Thirteen round-edged film frames slide into a rack and must all stop at the same depth. Design the stop that does this; one sits on each side plate, and the same part should serve left and right.

Datum: the plate's inner face, midway between two M3 screws that come through the plate 67.5 mm above and below and stand 6.5 mm proud. The frames' common centre is then 169 mm forward and 184.2 mm inward. Their edge has a radius of 200 mm, but for four flats that lie 190 mm from the centre; the flats at the sides run in slots in the plates. The frames occupy heights from −60.3 to +61.2 mm. A rear panel stands 22 mm behind the datum.

If the rack is tipped onto its back, each stop takes 41 N, directed away from the frames' centre. Frames slide against it daily in cleanroom air. We need 3,000 a year.

All frames meet the same line, so the stop can have one section over its whole height. It is extruded in 6063-T6, sawn to 149 mm, drilled and tapped, then anodised against wear.

A foot 18 mm wide and 7 mm thick lies on the plate and gives the screws 6.5 mm of thread, over twice their diameter. From its front edge a 4 mm fin reaches towards the frames' centre, and its rounded tip ends at exactly 200 mm from it. The 41 N therefore runs along the fin and doesn't bend it. The line of push meets the plate about 2.5 mm from the screws, inside the foot, so it presses the foot down.

Both holes are 67.5 mm from mid-height. Turned end for end, the same piece fits the opposite plate.

CAD program (build123d, mm):

```python
"""Rear stop."""

from build123d import *

FRAME_D, FRAME_FLATS = 400, 380
WIDTH, LENGTH = 394.4, 387
PLATE_T = 13
INNER = WIDTH / 2 - PLATE_T
EDGE_R = 0.5  # extruded corners
FRAME_X = LENGTH - 1 - FRAME_FLATS / 2  # centre of a frame on the stops: 1 clear of the rear panel
M3 = 3
STOP_X = 365
STOP_SCREW_Z = (25.5, 160.5)  # the upper hole is raised to clear the top slot's flank
STOP_W, STOP_T, STOP_L, FIN_T = 18, 7, 149, 4
STOP_Z = sum(STOP_SCREW_Z) / 2


def stop_section():
    """The left stop, about the point where its screws leave the plate."""
    frame = Vector(FRAME_X - STOP_X, -INNER)
    root = Vector(-(STOP_W - FIN_T) / 2, -STOP_T + FIN_T / 2)
    tip = frame + (root - frame).normalized() * (FRAME_D + FIN_T) / 2
    with BuildSketch() as section:
        RectangleRounded(STOP_W, STOP_T, EDGE_R, align=(Align.CENTER, Align.MAX))
        SlotCenterPoint((root + tip) / 2, tip, FIN_T)
    return section.sketch


with BuildPart() as stop:
    extrude(stop_section(), STOP_L / 2, both=True)
    with Locations([Plane((0, 0, z - STOP_Z), z_dir=(0, 1, 0)) for z in STOP_SCREW_Z]):
        Hole(M3 / 2, STOP_T)

result = stop.part
```
